Please close the belt drive on the left of a robot's wrist against fingers and card dust. One per arm, 150 a year.

Datum: the wrist axis and the fork's flat outer face; y runs back along the arm.
- Face outline: radius 62 round the axis, tapering to a back end at y 216, where it is 58 high either side with 26 corners.
- Pulleys at y 0 and y 175, up to 36 across with their flanges; the rear one shifts by 2.5 for tensioning. Their shafts end 18 out of the face.
- Eight screw heads, 7 across and 4 high, on a 99 circle round the axis.
- M3 threads in the face at (y, z): (-58, 0), (0, ±58), (95, ±51), (180, ±53).

It carries no load beyond knocks, and comes off to tension the belt.

A mould for 150 covers a year would never pay, so it is sintered from PA12 powder and painted. Printing also allows a rounded shell with a fitted room and no draft.

The rim follows the fork's outline, so the two read as one body. From there the shell rounds inward to a flat 25 out. The room is 19 deep: 1 clear of the shaft ends, with 6 of wall over it.

Next to the face the room starts as a rebate of radius 54. The reducer's screw heads reach 49.5 + 3.5 = 53, so they just clear it. Further out it narrows with the shell, which keeps the wall closed at the rounded rear corners.

Some screws lie right at the room's edge, where a counterbore would break through. Each therefore stands in a boss 11 across. The heads bear 4 above the face in 6.5 counterbores, so short M3 x 10 screws do. The shell slopes away across the counterbores and leaves them open on their outer side. At the two rear screws it is only 53.2 high at the level of the heads' tops, 7 above the face, so these lie half bare. None of the counterbores opens into the room.

The model, in CadQuery:

```python
"""Belt cover. X is the wrist axis; the fork's outer face lies at x = -72, and the cover rises from it toward -x."""

import math
import cadquery as cq

CLEAR = 3.4
COUNTERBORE = 6.5

FORK_X = (-72, 60)
LEFT_CHEEK = (62, 216, 58, 26)
BELT_COVER = [(0, LEFT_CHEEK), (7, (61, 211, 52, 36)), (16, (58, 204, 36, 33)), (22, (53, 197, 26, 24)), (25, (46, 184, 18, 16))]  # outlines from its rim outward
BELT_REBATE, BELT_BOSS = (54, 205, 46, 28), 11  # the room inside its rim, for the heads of the reducer's screws, and the bosses round its own
BELT_COVER_SCREWS = [(-58, 0), (0, 58), (0, -58), (95, 51), (95, -51), (180, 53), (180, -53)]


def disc(d, a, b, spots):
    return cq.Workplane("YZ", origin=(a, 0, 0)).pushPoints(spots).circle(d / 2).extrude(b - a)


def cheek(at, r, back, half, corner, inset=0):
    """The side view of a cheek or of its cover, drawn at x = at."""
    r, half, back, corner = r - inset, half - inset, back - inset, corner - inset
    slope = math.atan2(r - half, back)
    trim = corner * math.tan((math.pi / 2 - slope) / 2)
    u, v = back - trim * math.cos(slope), half + trim * math.sin(slope)
    return (
        cq.Workplane("YZ", origin=(at, 0, 0))
        .moveTo(0, r)
        .threePointArc((-r, 0), (0, -r))
        .lineTo(u, -v)
        .tangentArcPoint((back, trim - half), relative=False)
        .lineTo(back, half - trim)
        .tangentArcPoint((u, v), relative=False)
        .close()
    )


def blend(*outlines, ruled=True):
    """A loft through outlines."""
    return cq.Workplane(obj=cq.Solid.makeLoft([o.val() for o in outlines], ruled))


face = FORK_X[0]
seat = face - 4  # the screws' heads bear here

room = (
    cheek(face, *BELT_REBATE)
    .extrude(-6)
    .union(blend(cheek(face - 5, *BELT_COVER[1][1], 8), cheek(face - 19, 48, 196, 23, 21)))
    .cut(disc(BELT_BOSS, face, face - 20, BELT_COVER_SCREWS))
)

result = (
    blend(*[cheek(face - out, *shape) for out, shape in BELT_COVER], ruled=False)
    .cut(room)
    .cut(disc(CLEAR, seat - 0.5, face + 0.5, BELT_COVER_SCREWS))
    .cut(disc(COUNTERBORE, seat, seat - 26, BELT_COVER_SCREWS))
)
```
